This part knocks used tips off an electronic pipette, and fitting the next tip cocks it. Distances run back along the nozzle from this part's cocked front end: the tip's rim, 7.4 mm inside and 8.6 mm outside, is 2 mm in front; a 7.7 mm nozzle runs inside; a spring, 11.7 mm outside and 9.9 mm inside, pushes forward with 13 N from 53 mm; and a T-shaped latch, 1.5 mm thick, 6.4 mm wide with a 3 mm stem, put in from below, catches it above the axis with its rear face at 82.75 mm. Released, it must stop after 6 mm against a face at 55.5 mm round a 16.6 mm hole; fitting pushes it back 0.5 mm onto a floor at 90.5 mm with up to 19 N, in a bore narrowing from 16 to 15.5 mm, and 10,000 a year must stand drips and ethanol.

A long tube has to reach from the latch to the tip's rim. It is moulded in PP, which slides easily and stands ethanol, on a tapered core.

The front bore is 8.0 mm: wide enough for the 7.7 mm nozzle, yet it overlaps the 8.6 mm rim by 0.3 mm all round. That ring is π × (4.3² − 4²) = 7.8 mm², so 19 N gives 2.4 MPa.

At 53 mm the bore steps from 10 to 12.1 mm and seats the spring. An oval collar of 19.2 x 18.1 mm stops the sleeve. It starts 6 mm behind the stop.

The latch springs into a window 6.8 mm wide and 2.1 mm long: 1.5 mm for the latch, 0.5 mm for the push past the catch and 0.1 mm spare. Behind it a 3.2 mm slot lets the stem pass when the wings are pressed down. A second window below lets the latch in.

The model, in build123d:

```python
"""Ejector sleeve. z = 0 lies 51 mm behind its cocked front end; z runs back and x up."""

from build123d import *

NOSE_X = -47
NOSE_Z = 110.7
SLOPE = 21
NOSE_T = 4.5  # the ring inside the nose that stops the sleeve
NOZZLE = Plane((NOSE_X, 0, NOSE_Z), x_dir=(0, 0, 1), z_dir=(1, 0, 0)).rotated((0, -SLOPE, 0))  # z runs back along the nozzle
SLEEVE_END, SLEEVE_R, SLEEVE_TAIL, SLEEVE_SEAT, SLEEVE_TRAVEL, OVERTRAVEL = -51, 8, 39, 2, 6, 0.5
COLLAR, COLLAR_AT = (9.6, 9.05), (NOSE_T + SLEEVE_TRAVEL, NOSE_T + SLEEVE_TRAVEL + 1.5)  # half axes; it lands on 56 mm2 inside the nose
LATCH_AT = Plane(NOZZLE.from_local_coords((0, 0, LATCH_AT := 31)), x_dir=NOZZLE.z_dir, z_dir=NOZZLE.x_dir)
LATCH_T = 1.5
LATCH_STEM = 3
LATCH_HEAD = 6.4
LATCH_PLAY = 0.2


def turned(*profile):
    """A round piece from its (radius, height) corners."""
    with BuildPart() as piece:
        with BuildSketch(Plane.XZ):
            Polygon(*profile, align=None)
        revolve(axis=Axis.Z)
    return piece.part


catch, window = LATCH_AT + LATCH_T / 2, LATCH_T + OVERTRAVEL + 0.1
with BuildPart() as sleeve:
    add(turned((4, SLEEVE_END), (5, SLEEVE_END), (5.4, SLEEVE_END + 0.5), (SLEEVE_R, 0), (SLEEVE_R + 0.1, COLLAR_AT[0]), (7.9, COLLAR_AT[1]),
               (7.6, SLEEVE_TAIL), (6.42, SLEEVE_TAIL), (6.05, SLEEVE_SEAT), (5, SLEEVE_SEAT), (4.14, -38)))
    with BuildSketch(Plane.XY.offset(COLLAR_AT[0])):
        Ellipse(*COLLAR)
        Circle(7, mode=Mode.SUBTRACT)
    extrude(amount=COLLAR_AT[1] - COLLAR_AT[0])
    with Locations((0, 0, catch)):  # a window for the latch's wings, its twin for the latch's way in, and a slot for the stem
        Box(20, LATCH_HEAD + 2 * LATCH_PLAY, window, align=(Align.CENTER, Align.CENTER, Align.MAX), mode=Mode.SUBTRACT)
        Box(10, LATCH_STEM + LATCH_PLAY, SLEEVE_TAIL - catch, align=(Align.MIN, Align.CENTER, Align.MIN), mode=Mode.SUBTRACT)

result = sleeve.part
```
